This part closes one side of the lower body of a driverless carrier. It keeps hands off steering gears and comes off for battery service.

Datum: vehicle centre (X along, Y outwards) and the underside of its floor plate.

- Floor plate: edge at Y 371; M5 threads from below at X −200, 0 and 200, Y 362.
- Two lugs: top faces at +261.2 mm, M4 threads at X ±280, Y 355. The welded frame scatters by a few tenths.
- End covers begin at X ±387. Outer face to match: Y 375, top at +263.1 mm, with an 8 mm bevel at 45°.
- Top sheet of the body: edge at Y 345, level with the panel's top.
- A grip plate is welded behind an opening of 50 × 180 mm, centred at X 242, +147 mm.
- Hands touch the edges.
- 240 a year.

One long section with straight bends suits laser cutting and folding, and 240 a year would not repay a press tool. The sheet is 1.9 mm DC01, which folds tightly and takes paint.

The wall rises to the 8 mm bevel and turns in over the lugs, stopping 0.5 mm short of the top sheet. At 772 mm long it leaves 1 mm to each end cover. Below, a tab 460 mm wide folds 23 mm inwards under the floor plate, between two reliefs that keep the bend from tearing.

Three 5.5 mm holes in the tab take the M5 screws. The two upper holes are 5 mm for M4, which absorbs the frame's scatter. All five screws are reached from outside, so the panel lifts away without disturbing its neighbours.

The grip opening has R6 corners. Long cut edges are broken by 0.3 mm for the hands that carry it.

CAD program (build123d, mm):

```python
"""Side panel. X and Y are the vehicle's; Z = 0 is the panel's lower edge, 1.9 below the underside of the floor plate. SKIRT_Z, SHOULDER_Z and GRIP_Z count from the ground."""

from build123d import *

def four(x, y):
    return [(x, y), (-x, y), (-x, -y), (x, -y)]


SKIN = 1.9
CLEAR = {3: 3.4, 4: 4.5, 5: 5.5, 6: 6.6, 8: 9, 10: 11, 12: 13.5}  # clearance holes
EDGE_BREAK = 0.3
FOLD = 2 * SKIN  # outer radius of a fold in the skins
SIDE_Y = 375
SKIRT_Z, SHOULDER_Z = 35, 300
BEVEL = 8
SEAM_X, SEAM_GAP = 386, 1
SHOULDER_Y = 345
SKIN_HOLE = 5  # for the M4 screws in the waist, with room for the welded frame's scatter
SKIRT_FLANGE, SKIRT_FLANGE_LENGTH = 23, 460
SKIRT_SCREWS = [(x, SIDE_Y - 13) for x in (-200, 0, 200)]
GRIP_X = 242
GRIP_Z = 184
GRIP_SIZE = (50, 180)
LUG_X = 280
PANEL_SCREW_Y = 355
LOW = (Align.CENTER, Align.CENTER, Align.MIN)
CUT = Mode.SUBTRACT
Y = Vector(0, 1, 0)
Z = Vector(0, 0, 1)
ACROSS_X = Plane.YZ  # (y, z), normal +X
ACROSS_Y = Plane.XZ  # (x, z), normal -Y


def rods(d, start, end, spots=((0, 0),), plane=Plane.XY, mode=Mode.ADD):
    """Cylinders square to a plane, between two heights above it."""
    with Locations(*(plane.location * Pos(x, y, min(start, end)) for x, y in spots)):
        Cylinder(d / 2, abs(end - start), align=LOW, mode=mode)


def holes(d, spots, start=-1, end=30, plane=Plane.XY):
    rods(d, start, end, spots, plane, CUT)


def slab(size, radius, start, end, spots=((0, 0),), plane=Plane.XY, mode=Mode.ADD):
    """Rectangles with round corners, extruded between two heights."""
    with BuildSketch(plane.offset(start)) as outline:
        with Locations(*spots):
            RectangleRounded(size[0], size[1], radius)
    extrude(outline.sketch, end - start, dir=plane.z_dir, mode=mode)


def prism(corners, start, end, plane=Plane.XY, radius=0, mode=Mode.ADD):
    """A polygon, extruded between two heights."""
    with BuildSketch(plane.offset(start)) as outline:
        Polygon(*corners, align=None)
        if radius:
            fillet(outline.vertices(), radius)
    extrude(outline.sketch, end - start, dir=plane.z_dir, mode=mode)


def folded(path, thickness, start, end, plane=Plane.XY, radius=None):
    """A folded sheet whose one face follows the path; the metal lies to its left. The inner radius is one thickness unless given."""
    radius = radius or thickness
    points = [Vector(*p) for p in path]
    ways = [(b - a).normalized() for a, b in zip(points, points[1:])]
    lefts = [Z.cross(way) for way in (ways[0], *ways, ways[-1])]
    others = [p + (a + b) * (thickness / (1 + a.dot(b))) for p, a, b in zip(points, lefts, lefts[1:])]
    with BuildSketch(plane.offset(start)) as section:
        Polygon(*points, *reversed(others), align=None)
        for point, other, before, after in zip(points[1:], others[1:], ways, ways[1:]):
            outer, inner = (point, other) if before.cross(after).Z > 0 else (other, point)
            fillet(section.vertices().sort_by_distance(outer)[0], radius + thickness)
            fillet(section.vertices().sort_by_distance(inner)[0], radius)
    extrude(section.sketch, end - start, dir=plane.z_dir)


def flange(origin, outward, toward, width, angle, leg, radius=SKIN):
    """A flange on the edge of a skin. origin: the middle of the edge, on the face that it folds toward. leg: its flat length, or its outline (out, along)."""
    edge = Plane(origin, x_dir=outward, z_dir=toward)
    with BuildSketch(Plane(edge.origin - edge.z_dir * SKIN / 2, x_dir=edge.y_dir, z_dir=edge.x_dir)) as section:
        Rectangle(width, SKIN)
    axis = Axis(edge.origin + edge.z_dir * radius, -edge.y_dir)
    revolve(section.sketch, axis, angle)
    out, up = (way.rotate(Axis((0, 0, 0), axis.direction), angle) for way in (edge.x_dir, edge.z_dir))
    outline = leg if isinstance(leg, list) else [(0, -width / 2), (leg, -width / 2), (leg, width / 2), (0, width / 2)]
    prism(outline, -SKIN, 0, Plane(axis.position - up * radius, x_dir=out, z_dir=up))


def foot_tab(x, y, inward, width, reach):
    """A tab folded in from the lower edge of a wall, between two reliefs. (x, y) lies on the wall's inner face."""
    relief = Plane((x, y, 0), x_dir=Z.cross(inward), z_dir=inward)
    prism([(u, v * relief.y_dir.Z) for u, v in four(width / 2 + SKIN, FOLD)], -2 * SKIN, SKIN, relief, mode=CUT)
    flange((x, y, FOLD), -Z, inward, width, 90, reach - FOLD)


def cut_edges(piece):
    """The square edges that the laser leaves on both faces of a sheet, without the short ones and those of screw holes."""
    normals = {}
    for face in piece.faces():
        for edge in face.edges().filter_by(lambda edge: edge.length > (40 if edge.is_closed else 10)):
            normals.setdefault(edge, []).append(face.normal_at(edge @ 0.5))
    return ShapeList(edge for edge, (a, *others) in normals.items() if any(abs(a.dot(b)) < 0.1 for b in others))


def break_edges(edges, size):
    """The chamfer runs on round the bends and round corners. A size of 0 leaves the piece as it is cut."""
    if size:
        chamfer(edges, size)


COVER_HEIGHT = SHOULDER_Z - SKIRT_Z
edge = EDGE_BREAK

with BuildPart() as panel:
    folded([(SIDE_Y, 0), (SIDE_Y, COVER_HEIGHT - BEVEL), (SIDE_Y - BEVEL, COVER_HEIGHT), (SHOULDER_Y + SEAM_GAP / 2, COVER_HEIGHT)], SKIN, -SEAM_X, SEAM_X, ACROSS_X)
    foot_tab(0, SIDE_Y - SKIN, -Y, SKIRT_FLANGE_LENGTH, SKIRT_FLANGE)
    slab(GRIP_SIZE, 6, -SIDE_Y - 1, 5 - SIDE_Y, [(GRIP_X, GRIP_Z - SKIRT_Z)], ACROSS_Y, CUT)
    holes(CLEAR[5], SKIRT_SCREWS)
    holes(SKIN_HOLE, [(side * LUG_X, PANEL_SCREW_Y) for side in (-1, 1)], COVER_HEIGHT - 5, COVER_HEIGHT)
    break_edges(cut_edges(panel), edge)

result = panel.part
```
